Carry the rotor of a flat joint motor and drive the wave generator of its gear. Positions run along the axis from the generator's outer face.

- 0–12.5: generator, 12 mm bore, with an M4 set screw at 3
- 13–16: lip seal for a 12 mm shaft
- 17–22 and 33.5–38.5: ball bearings 12 × 21 × 5, whose inner rings are about 14.9 mm across
- 23–31: magnet rotor, 28 mm bore and 41 mm outside, bonded on from the generator's end
- 39.7–41.5: magnetic code ring, 10 mm bore
- Right through the middle: a 4 mm rod that turns with the slow output and must not touch
- −2.5–0: felt ring 4 × 10 mm, which turns with the rod and rubs on the shaft's end face, to keep grease out of the bore

Torque is 1.2 N·m at peak, speed 2,850 rpm. Grease on the gear's side, dry on the other. 400 a year.

Torque is no problem: 1.2 N·m in a 12 mm shaft with a 5 mm bore gives under 4 MPa. Fits and wear decide, because bearings are pressed on, a seal lip rubs and a set screw bites. I take 42CrMo4 bought already hardened and tempered, so that nothing distorts after turning.

The 5 mm bore leaves 0.5 mm round the rod. The bearing seats are 12.008 mm for a light press. Next to them the shaft steps up to 14.5 mm, which touches only the inner rings. Between the bearings it widens to 27.96 mm for the rotor, with a 31 mm flange behind that sets the rotor's place while the bond cures.

At the generator the shaft is 11.98 mm, so the gear slips on. This size runs on to 16.5, past the seal, and the front bearing passes it with 0.02 mm to spare. If the 12.008 mm began at the seal, the bearing would be pressed across the seal's land and could score it. A flat 6 mm long, 5 mm from the axis, takes the set screw. The far end steps down to 9.96 mm for the code ring. The shaft is turned in collets, bored through and blackened. Before blackening, the seal's land is plunge-ground, because a turned spiral can pump grease past the lip.

CAD program (build123d, mm):

```python
"""Rotor shaft. The generator's outer face is at z = 17."""

from build123d import *

SPLINE_Z = 20
SPLINE_T = 10
SHIELD_Z = SPLINE_Z + SPLINE_T
CASE_TOP = 34
CAN_TOP = 56.5
STATOR_Z = 35.5
STATOR_H = 15
ROTOR_BORE = 28
ROTOR_Z = 40
ROTOR_H = 8
SHAFT_D = 12
SHAFT_FLAT = 5
SHAFT_Z = 17
SHAFT_TOP = 58.5
SET_SCREW_Z = 20
SHAFT_BORE = 5
CUT = Mode.SUBTRACT


def block(x, y, z, mode=Mode.ADD):
    with Locations((sum(x) / 2, sum(y) / 2, sum(z) / 2)):
        Box(abs(x[1] - x[0]), abs(y[1] - y[0]), abs(z[1] - z[0]), mode=mode)


def shape(*corners):
    """A closed outline; a corner with a third number is rounded to that radius."""
    with BuildSketch() as sketch:
        Polygon(*[c[:2] for c in corners], align=None)
        for x, y, r in (c for c in corners if len(c) > 2):
            fillet(sketch.vertices().sort_by_distance((x, y, 0))[0], r)
    return sketch.sketch


def turn(*profile):
    """Revolves corners (radius, z) about Z."""
    revolve(Plane.XZ * shape(*profile), Axis.Z)


STATOR_TOP = STATOR_Z + STATOR_H
# The front bearing's press size begins only past the seal's land
SHAFT_PROFILE = [(SHAFT_BORE / 2, SHAFT_Z), (5.49, SHAFT_Z), (5.99, SHAFT_Z + 1), (5.99, SHIELD_Z + 3.5), (6.004, SHIELD_Z + 3.7), (6.004, CASE_TOP + 5), (7.25, CASE_TOP + 5), (7.25, ROTOR_Z), (ROTOR_BORE / 2 - 0.32, ROTOR_Z),
                 (ROTOR_BORE / 2 - 0.02, ROTOR_Z + 0.3), (ROTOR_BORE / 2 - 0.02, ROTOR_Z + ROTOR_H), (15.5, ROTOR_Z + ROTOR_H), (15.5, ROTOR_Z + ROTOR_H + 1.5), (7.25, ROTOR_Z + ROTOR_H + 1.5), (7.25, STATOR_TOP),
                 (6.004, STATOR_TOP), (6.004, CAN_TOP - 0.1), (5.7, CAN_TOP + 0.2), (4.98, CAN_TOP + 0.2), (4.98, SHAFT_TOP), (SHAFT_BORE / 2, SHAFT_TOP)]

with BuildPart() as shaft:
    turn(*SHAFT_PROFILE)
    block((SHAFT_FLAT, SHAFT_D), (-SHAFT_D, SHAFT_D), (SHAFT_Z, SET_SCREW_Z + 3), CUT)

result = shaft.part
```
